An air piston clamps the spindle of a rotary indexer, and twelve small springs push it back when the air is let out. This part is what the springs push against. Distances run forward from the end face of the rear cover's hub.

- Hub: 106 outside, its edge chamfered 0.8, six M4 tapped holes on a 98 circle. A lip seal lies flush in a 90 bore in this face and must not creep out.
- A 75 ring turns with the spindle through the middle.
- Springs: 9 outside, on a 127 circle, up to 60 N each.
- The piston's face lies 1.5 behind the datum and moves 0.9 forward. Its rim, 140 inside, surrounds the part.
- A turning brake disc lies 5.1 in front; screw heads must clear it.
- Oil mist. 300 a year.

A flat washer is enough, laser cut from 2 mm mild steel.

The springs push the sheet forward, off the hub, with 12 x 60 = 720 N in all, and the six screws hold it 14.5 mm further in. Taken as a ring that only the screws hold, it carries a bending moment of 720 x 14.5 / 2π = 1660 N mm on average, and about 2020 N mm at the screws. There the section is 28 - 4.5 = 23.5 mm wide, so the stress is 6 x 2020 / (23.5 x 2²) = 129 MPa, rising to about 170 MPa at the edge of the bore. S235 yields at 235 MPa, so 2 mm holds.

Thickness is worth saving here. With 2 mm of plate and 2.2 mm of M4 button head, 0.9 mm is left to the turning disc.

The outside is 138 mm. It backs each spring fully, since they reach 136 mm, and clears the piston's rim by 1 mm. The bore is 82 mm: small enough to overlap the seal's edge by 4 mm and keep it in, and 3.5 mm clear of the turning ring. Six 4.5 mm holes match the hub.

The part in OpenSCAD (millimetres):

```openscad
// Spring plate.

$fn = 96;

eps = 0.01;

clear_m4 = 4.5;
wheel_room = 140;
ring_d = 75;
spring_sheet = 2;

hub_screws_d = 98;
hub_screws = 6;

outer = wheel_room - 2;
inner = ring_d + 7;

module bolt_circle(d, count, start = 0) {
    for (i = [0 : count - 1])
        rotate([0, 0, start + 360 * i / count])
            translate([d / 2, 0, 0])
                children();
}

difference() {
    cylinder(d = outer, h = spring_sheet, $fn = 192);

    translate([0, 0, -eps])
        cylinder(d = inner, h = spring_sheet + 2 * eps, $fn = 192);

    bolt_circle(hub_screws_d, hub_screws)
        translate([0, 0, -eps])
            cylinder(d = clear_m4, h = spring_sheet + 2 * eps);
}
```
